In a solenoid valve, something has to carry the plunger's push through the fixed pole to the spool. Take the pole's face as zero, positive toward the plunger.

- The spool's end, a flat 4 mm across, waits at -25 mm.
- The plunger's front rests at +3 mm. It has a hole 3.5 mm wide and 6 mm deep, with a flat floor and a chamfered mouth.
- The pole's bore is 4.5 mm wide from 0 to -16 mm. Oil must also pass there.
- The part stays fixed in the plunger and must touch the spool at rest.
- Push: peaks of up to 240 N, at the end of a 3 mm stroke.
- It must not lead magnetic flux across the working gap.
- It runs in hydraulic oil; 100,000 a year are needed.

From the hole's floor at +9 mm to the spool at -25 mm is 34 mm, and that is the pin's length. It is pressed home on the floor, so the thrust never relies on the press fit and the length alone sets where the spool is met.

The diameter is 3.53 mm, 0.03 over the hole, for the grip. In the pole's bore this leaves about 0.5 mm all round for oil. 240 N over 9.8 mm² is only 25 MPa. Even with its front end free, the 28 mm that stand out would buckle only near 4.6 kN.

Magnetic steel would shunt the working gap, so I take austenitic 304. A plain pin in this number is best headed from wire, which wastes almost nothing, and then ground to size for the fit. Both ends have a 0.5 mm chamfer. One leads into the hole, and having two alike means the pin can't be fitted the wrong way round.

The part in OpenSCAD (millimetres):

```openscad
// Push pin. z = 0 is its spool end, at -25 mm from the pole's face; z points toward the plunger.

$fn = 96;

BODY_L = 70;
END_X = BODY_L / 2;
SEAT_X = 24;  // from the valve's middle to where the spool's end stem begins
STROKE = 3;
STEM_L = 5;
POLE_FACE = 19;
ARMATURE_AT = POLE_FACE + STROKE;
PIN_GRIP = 6;
PIN_D = 3.53;
PIN_CHAMFER = 0.5;
PIN_AT = SEAT_X + STEM_L;
PIN_L = END_X + ARMATURE_AT + PIN_GRIP - PIN_AT;

module pin() {
    r = PIN_D / 2;
    rotate_extrude()
        polygon([
            [0, 0],
            [r - PIN_CHAMFER, 0],
            [r, PIN_CHAMFER],
            [r, PIN_L - PIN_CHAMFER],
            [r - PIN_CHAMFER, PIN_L],
            [0, PIN_L]
        ]);
}

pin();
```
